All plugs of a robot meet at this part, which closes a window of 218 × 98 mm in its cast base; the face round the window is 268 mm wide and about 140 mm high, with four M6 threads at 240 × 100 mm about the window's middle. It carries a power socket (cut-out 112 × 35, M4 screws at 130 × 32), a signal socket (60 × 35, screws at 83 × 32), a 14 mm air coupling, an M6 earth stud, and a battery box of 80 × 120 mm, which from its own middle has M4 screws at 36 × 106 and at (±32, 31), four 4.2 mm standoff holes at 59 × 35 about (0, −25) and a 10 mm cable hole at (0, 6). Fitters pull on the plugs with up to 200 N in a dusty hall, and 300 are needed a year.

Nearly everything here is an opening in a flat sheet, so it is laser-cut steel, then drilled, tapped and tumbled. The plate is 256 × 126 mm and covers the window with 14 mm or more all round.

The sockets lie one above the other on the left and the box on the right, with air and earth between them. The power socket's flange ends 3 mm from the box. The thickness is 4.76 mm, which gives an M4 screw almost seven turns of thread, so the M4 screws need no nuts. Across the two cut-outs only 56 mm of height is left. There, 200 N in the middle of the 240 mm span gives 12 N m over 211 mm³, or 57 MPa. The contact faces are masked from paint, so that the earth stud makes contact.

The part in build123d (millimetres):

```python
"""Connector plate."""

import math
from dataclasses import dataclass
from functools import cache
from build123d import *

BOX_WIDE = 260
BOX_WINDOW = (218, 98)
PITCH = {3: 0.5, 4: 0.7, 5: 0.8, 6: 1.0, 8: 1.25, 10: 1.5, 12: 1.75, 16: 2.0}
TAP_DRILL = {3: 2.5, 4: 3.3, 5: 4.2, 6: 5.0, 8: 6.8, 10: 8.5, 12: 10.2, 16: 14.0}
CLEAR = {3: 3.4, 4: 4.5, 5: 5.5, 6: 6.6, 8: 9.0, 10: 11.0, 12: 13.5, 16: 17.5}


def grid(wide, high):
    return [(x * wide / 2, y * high / 2) for x in (-1, 1) for y in (-1, 1)]


def at(x, y, z, up=1):
    """A plane across Z through a point, looking up (1) or down (-1)."""
    return Plane((x, y, z), (1, 0, 0), (0, 0, up))


def outline(points, plane=Plane.XY):
    """A face through corners (x, y) or (x, y, radius); a negative radius is a chamfer."""
    corners, runs = [Vector(*p[:2]) for p in points], []
    for k, (point, corner) in enumerate(zip(points, corners)):
        a, b = (corners[k - 1] - corner).normalized(), (corners[(k + 1) % len(points)] - corner).normalized()
        radius, half = point[2] if len(point) > 2 else 0, math.radians(a.get_angle(b)) / 2
        back = radius / math.tan(half) if radius > 0 else -radius
        middle = [corner + (a + b).normalized() * (radius / math.sin(half) - radius)] if radius > 0 else []
        runs.append([corner + a * back, *middle, corner + b * back] if radius else [corner])
    edges = []
    for run, following in zip(runs, runs[1:] + runs[:1]):
        if len(run) > 1:
            edges.append(Edge.make_three_point_arc(*run) if len(run) == 3 else Edge.make_line(*run))
        edges.append(Edge.make_line(run[-1], following[0]))
    face = Face(Wire(edges))
    return plane.from_local_coords(face if face.normal_at().Z > 0 else -face)


def profile(points):
    """Half a round piece's section, as (radius, z), to be revolved about Z."""
    return outline(points, Plane.XZ)


def spun(points, plane=Plane.XY):
    return plane.from_local_coords(Solid.revolve(profile(points), 360, Axis.Z))


@dataclass(frozen=True)
class Holes:
    """Holes under a face: drilled, reamed or tapped (d is then the thread), through or blind, with a counterbore (diameter, depth) or a lead-in."""
    name: str
    plane: Plane
    points: list
    d: float
    depth: float
    how: str = "drill"
    through: bool = False
    sink: tuple = None
    lead: float = 0

    @property
    def drilled(self):
        """How deep the drill's full diameter goes."""
        return self.depth + (0 if self.through else {"tap": 2 * PITCH.get(self.d, 0), "ream": 1.5, "drill": 0}[self.how])

    def solids(self):
        pilot = TAP_DRILL[self.d] if self.how == "tap" else self.d - 0.2 * (self.how == "ream")
        mouth = [(self.d / 2 + self.lead, 0), (self.d / 2, -self.lead)] if self.lead else [(self.d / 2, 0)]
        points = [(0, 0), (self.sink[0] / 2, 0), (self.sink[0] / 2, -self.sink[1]), (self.d / 2, -self.sink[1])] if self.sink else [(0, 0), *mouth]
        points.append((self.d / 2, -self.depth))
        if self.drilled > self.depth:
            points += [(pilot / 2, -self.depth), (pilot / 2, -self.drilled)]
        points.append((0, -self.drilled - (0 if self.through else 0.182 * pilot)))
        return [spun(points, self.plane.shift_origin(self.plane.from_local_coords(p))) for p in self.points]

    def places(self):
        """Where the screws' heads bear."""
        return [self.plane.location * Pos(*p, -self.sink[1] if self.sink else 0) for p in self.points]


def tapped(name, plane, points, thread, depth, through=False):
    return Holes(name, plane, points, thread, depth, "tap", through)


def machine(cuts):
    """Takes the machined features out of the part that is being built."""
    for cut in cuts:
        add(cut.solids(), mode=Mode.SUBTRACT)


def one(builder):
    """The builder's single solid, about its own origin."""
    (solid,) = builder.part.solids()
    return solid


BOX_SCREWS = grid(BOX_WIDE - 20, 100)
PANEL = 4.76
SOCKET_WIDE = 35
SOCKETS = [((-41, 28), 112, 130), ((-64.5, -28), 60, 83)]  # heavy-duty connectors of size 24B and 10B: middle, length of the cut-out, distance of the screws
AIR_AT, EARTH_AT = (7, -14), (7, -40)
BATTERY_BOX_AT = 72
BOX_FEET = grid(36, 106)
GROMMET_AT = (0, 6)
GROMMET_D = 10
BATTERY_AT, BOARD_AT = Pos(0, 31) * Rot(0, 0, 90), Pos(0, -25) * Rot(0, 0, 90)
BOARD_SCREWS = grid(35, 59)
BATTERY_SCREWS = [(0, -32), (0, 32)]


def in_box(place, points):
    return [tuple((place * Pos(*p)).position)[:2] for p in points]


def connector_plate_cuts():
    top, box = at(0, 0, PANEL), at(BATTERY_BOX_AT, 0, PANEL)
    return [tapped("sockets", top, [(x + dx, y + dy) for (x, y), _, screws in SOCKETS for dx, dy in grid(screws, 32)], 4, PANEL, True),
            tapped("battery box", box, BOX_FEET + in_box(BATTERY_AT, BATTERY_SCREWS), 4, PANEL, True), Holes("standoffs", box, in_box(BOARD_AT, BOARD_SCREWS), 4.2, PANEL, through=True)]


@cache
def make_connector_plate():
    with BuildPart() as plate:
        with BuildSketch():
            RectangleRounded(BOX_WIDE - 4, BOX_WINDOW[1] + 28, 6)
            for middle, long, _ in SOCKETS:
                with Locations(middle):
                    RectangleRounded(long, SOCKET_WIDE, 2, mode=Mode.SUBTRACT)
            with Locations([*BOX_SCREWS, EARTH_AT]):
                Circle(CLEAR[6] / 2, mode=Mode.SUBTRACT)
            with Locations([AIR_AT]):
                Circle(7.2, mode=Mode.SUBTRACT)
            with Locations([(BATTERY_BOX_AT + GROMMET_AT[0], GROMMET_AT[1])]):
                Circle(GROMMET_D / 2, mode=Mode.SUBTRACT)
        extrude(amount=PANEL)
        machine(connector_plate_cuts())
    return one(plate)


result = make_connector_plate()
```
